Design the hoop of an upright spoked wheel that acts as the column of a bar stool. Take the wheel's centre as datum.

- At the top, a vertical sleeve 34 mm across and 48 mm long passes through the hoop. It spans 207.5 to 255.5 mm above the centre and is welded to the hoop on both sides.
- Eight 8 mm spokes reach the hoop's inside, the first 22.5 degrees from vertical, the rest 45 degrees apart.
- The base's flat top is 239.5 mm below the centre; leave at least 1 mm for weld beads there.
- The sleeve brings 1,110 N down and 111 N·m in the wheel's plane.
- It must look like a bicycle wheel.
- It is welded all round, then powder coated in an oven, for indoor use.
- Yearly need: 2,000.

I roll the hoop from 25 x 2.5 tube in S355, 476 mm across. That clears the base by 1.5 mm, and a centre-line radius of nine tube diameters rolls without trouble.

The worst place is beside the sleeve. Half the moment goes each way: 55,500 / 906 = 61 MPa. The vertical load, taken as if on a simple beam between the nearest spokes 173 mm apart, adds 1,110 x 173 / 4 / 906 = 53 MPa. Together that is 114 MPa against a yield of 355.

The hoop's seam falls at the sleeve, so one 34 mm cut copes both ends at once. Once welded, the tube is a closed hollow, and hot gas would blow through the last bead. A 3 mm vent lets it out. It goes through one side wall, a quarter turn from the sleeve, on the neutral axis for bending in the wheel's plane.

The model, in FreeCAD:

```python
"""Rim. Lies in XY, open toward +X for the sleeve."""

import FreeCAD as App
import Part
from FreeCAD import Vector

RIM_OD, RIM_D, RIM_WALL = 476, 25, 2.5
RIM_R = (RIM_OD - RIM_D) / 2
VENT_D = 3  # lets welding gas out of the rim
VENT_PLACE = Vector(0, RIM_R, RIM_D / 2)  # in one side wall at the back, at hub height, where the rim bends least
SLEEVE_D = 34

rim = Part.makeTorus(RIM_R, RIM_D / 2).cut(
    Part.makeTorus(RIM_R, RIM_D / 2 - RIM_WALL)
)

sleeve = Part.makeCylinder(
    SLEEVE_D / 2, 2 * RIM_D, Vector(RIM_R - RIM_D, 0, 0), Vector(1, 0, 0)
)
vent = Part.makeCylinder(
    VENT_D / 2, 4 * RIM_WALL, VENT_PLACE - Vector(0, 0, 2 * RIM_WALL)
)

result = rim.cut(sleeve).cut(vent)
Part.show(result)
```
